This is the front plate of a small electromagnet that drives a string; it is what visitors see of it. The plate clamps a coil 21 mm in diameter against a bracket. The bracket has two pilot holes for 2.2 mm screws, 17 mm to the left and right of the coil's axis, with spacers 5 mm in diameter and 8 mm long standing on them. The coil is 8 mm long too. Its steel core has a 7 mm body that ends level with the spacers; a 6 mm nose goes on for another 3.5 mm and should just show through. The coil carries an audio-frequency current, which must not be wasted by heating the plate. The only load is the light clamping of the screws. Needed: four a year.

A metal plate in front of the coil would carry eddy currents, so this one is birch plywood. At 3 mm it lets the core's nose stand 0.5 mm proud. Laser cutting gives the outline and all three holes in one pass.

The two screws lie on one line and the coil between them, so a diamond covers what is needed with little material. It is drawn from a 51 by 31 mm rhombus with 3 mm corner radii and measures about 45 by 30 mm finished. Its straight edges pass 13.2 mm from the centre, so the 10.5 mm radius of the coil is hidden behind it.

The middle hole is 6.2 mm. The nose passes through, but the core's 7 mm body can't. The screw holes are 2.5 mm, with 3 mm of wood between them and the nearest edge.

The model, in CadQuery:

```python
"""Diamond."""

import cadquery as cq

PRINT_PLAY = 0.2
CORE_NOSE = 6
DIAMOND_W, DIAMOND_H, DIAMOND_T, DIAMOND_R, DIAMOND_SCREWS = 51, 31, 3, 3, 34
SMALL_CLEAR = 2.5

result = (
    cq.Workplane("XY")
    .polyline([(DIAMOND_W / 2, 0), (0, DIAMOND_H / 2), (-DIAMOND_W / 2, 0), (0, -DIAMOND_H / 2)])
    .close()
    .extrude(DIAMOND_T)
    .edges("|Z")
    .fillet(DIAMOND_R)
    .cut(cq.Workplane("XY").circle((CORE_NOSE + PRINT_PLAY) / 2).extrude(DIAMOND_T))
    .cut(
        cq.Workplane("XY")
        .pushPoints([(-DIAMOND_SCREWS / 2, 0), (DIAMOND_SCREWS / 2, 0)])
        .circle(SMALL_CLEAR / 2)
        .extrude(DIAMOND_T)
    )
)
```
